Suction cups that lift pulp trays need a carrier under a robot's tool frame.

1. The carrier spans two parallel bars, 30 mm wide with slot 8, whose centrelines are 520 mm apart. It hangs under them.
2. It holds five sprung cup holders with M12 threaded stems, each clamped by two nuts, 18 mm across flats and 6 mm thick. Measured from the rear bar's centreline they stand at 175, 235, 295, 355 and 415 mm.
3. Each holder must shift about 8 mm either way along the carrier, to avoid ribs in a tray.
4. Load: 3 kg shared by the five cups. The holders have 15 mm of spring travel, so some sag is acceptable.
5. Weight counts against the robot's payload.

Build rate: 600 a year, used in damp air.

Light weight and five adjustable holders point to a flat strip with slots. It is laser cut from 5 mm 6061-T6, 25 mm wide and 550 mm long, with one hole for an M6 screw under each bar.

The slots are 30 × 12.5 mm, so a 12 mm stem moves 9 mm each way. At 60 mm pitch, 30 mm of full strip remains between neighbours. The nuts bear on about 3 mm of metal each side of a slot.

The slots are the weak sections, with 12.5 mm of width left. Five loads of 6 N give a largest moment of 2.75 N m, so the stress is 2,750 / (12.5 × 5² / 6) = 53 MPa, well below yield. Stiffness is the compromise: at full load the middle sags 5 to 6 mm. The holders' spring travel takes that up, and a thicker strip would use payload. At 550 mm the strip is long for tumbling, so its edges are broken on a router.

The part in CadQuery (millimetres):

```python
"""Cup rail. The origin is the middle of its underside; the rear bar's centreline lies at x = -260, and the bars rest on the top face.
FRAME_REAR, FRAME_FRONT and CUPS are measured from the robot's tool flange: take off 265 to count from the rear bar."""

import cadquery as cq

CLEAR = {3: 3.4, 4: 4.5, 5: 5.5, 6: 6.6, 8: 9, 10: 11, 16: 18}
BAR = 30
FRAME_REAR = 265
FRAME_FRONT = 785
RAIL_WIDTH = 25
RAIL = 5
RAIL_SLOT = 30
CUPS = (440, 500, 560, 620, 680)
STEM_D = 12

middle = (FRAME_REAR + FRAME_FRONT) / 2
half = FRAME_FRONT - middle + BAR / 2

rail = (
    cq.Workplane("XY")
    .box(2 * half, RAIL_WIDTH, RAIL, centered=(True, True, False))
    .edges("|Z")
    .fillet(4)
    .faces(">Z")
    .workplane(origin=(0, 0, RAIL))
    .pushPoints([(x - middle, 0) for x in (FRAME_REAR, FRAME_FRONT)])
    .hole(CLEAR[6])
    .faces(">Z")
    .workplane(origin=(0, 0, RAIL))
    .pushPoints([(x - middle, 0) for x in CUPS])
    .slot2D(RAIL_SLOT, STEM_D + 0.5)
    .cutThruAll()
)

result = rail
```
